In a rotary switch, a pair of blades turns about a shaft. This fixed contact joins the cable to the blades both when the switch is closed and when it is earthed.

Origin on the shaft; x to the right, y up.
- Blades: 20 wide, tips 92 from the shaft, gripping a contact 8 thick. One tip stands at 180° when closed, one at 270° when earthed.
- When open, the tips stand at 135° and 315°. Keep 35 mm from them.
- In the contact's plane, the rotor's vanes sweep out to 69 mm radius. The housing's inner wall is at 97 mm and its outside at 100 mm, with openings 26 wide at 180° and 270° to hold the contact.
- The cable's link is 25 wide with one M8 bolt, at (0, -122) or (-90, -122) depending on the phase. One part must suit all phases.
- 630 A continuous, 20 kA for 1 s, in insulating gas.
- 7,200 a year.

Two blade positions 90° apart need one conductor. A straight bar between them would pass about 47 mm from the shaft, in the vanes' way. So I join them by an arc at 84 mm radius, 24 mm wide. It runs from 72 to 96 mm, between vanes and wall.

The material is copper ETP, 8 mm thick to suit the blades. The arc's section is 24 × 8 = 192 mm², or 3.3 A/mm² at 630 A.

At 180° a tongue 26 mm wide runs out to 104 mm, through the housing wall. At 270° a strap of the same width leaves through the other opening. The housing so holds the contact at two places. The strap turns left at y = -122 and has 9 mm holes at both link positions, so one shape serves every phase.

The part is flat and 7,200 are needed a year, so it is blanked. Tumbling rounds its edges against discharges, and silver plating keeps the contact resistance low.

CAD program (build123d, mm):

```python
"""Cable contact. Its arc meets the blade both when closed and when earthed."""

from math import atan2, cos, degrees, dist, radians, sin
from build123d import *

CLEAR = {3: 3.2, 4: 4.5, 5: 5.5, 6: 6.6, 8: 9}
CONTACT_T = 8
CONTACT_W = 26
CONTACT_R = 84
LUG_DROP = 122
HOUSING_R = 100
BUSHING_PITCH = 90
CUT = Mode.SUBTRACT


def polar(r, angle, about=(0, 0)):
    return (about[0] + r * cos(radians(angle)), about[1] + r * sin(radians(angle)))


def heading(a, b):
    return degrees(atan2(b[1] - a[1], b[0] - a[0]))


def outline(points, radius=0):
    """A polygon with rounded corners; a point's third number is its own radius."""
    with BuildSketch() as sketch:
        Polygon(*[p[:2] for p in points], align=None)
        for p in points:
            if r := (p[2] if len(p) > 2 else radius):
                fillet(sketch.vertices().sort_by_distance((*p[:2], 0))[0], r)
    return sketch.sketch


def rect(x0, x1, y0, y1, radius=0):
    return outline([(x0, y0), (x1, y0), (x1, y1), (x0, y1)], radius)


def discs(points, d):
    with BuildSketch() as sketch:
        with Locations(*points):
            Circle(d / 2)
    return sketch.sketch


def band(points, wide):
    """A strap with round ends through the points."""
    with BuildSketch() as sketch:
        for a, b in zip(points, points[1:]):
            with Locations(polar(dist(a, b) / 2, heading(a, b), a)):
                SlotCenterToCenter(dist(a, b), wide, rotation=heading(a, b))
    return sketch.sketch


def arc_slot(r, start, sweep, pin, play=0.0):
    """A curved slot about the origin whose ends meet a pin at start and at start + sweep."""
    short = degrees(play / 2 / r)
    with BuildSketch() as sketch:
        with BuildLine(mode=Mode.PRIVATE):
            path = CenterArc((0, 0), r, start + short, sweep - 2 * short)
        SlotArc(path, pin + play)
    return sketch.sketch


def pad(sketch, amount, plane=Plane.XY, taper=0, mode=Mode.ADD):
    extrude(plane * sketch, abs(amount), dir=plane.z_dir * (1 if amount > 0 else -1), taper=taper, mode=mode)


def pocket(sketch, amount, plane=Plane.XY, taper=0):
    pad(sketch, amount, plane, taper, CUT)


def drill(points, d, amount, plane=Plane.XY):
    pocket(discs(points, d), amount, plane)


with BuildPart() as contact:
    lugs = [(0, -LUG_DROP), (-BUSHING_PITCH, -LUG_DROP)]
    pad(arc_slot(CONTACT_R, 180, 90, CONTACT_W - 2), CONTACT_T)
    pad(band([(0, -CONTACT_R), *lugs], CONTACT_W), CONTACT_T)
    pad(rect(-HOUSING_R - 4, -CONTACT_R, -CONTACT_W / 2, CONTACT_W / 2, 3), CONTACT_T)
    drill(lugs, CLEAR[8], CONTACT_T)

result = contact.part
```
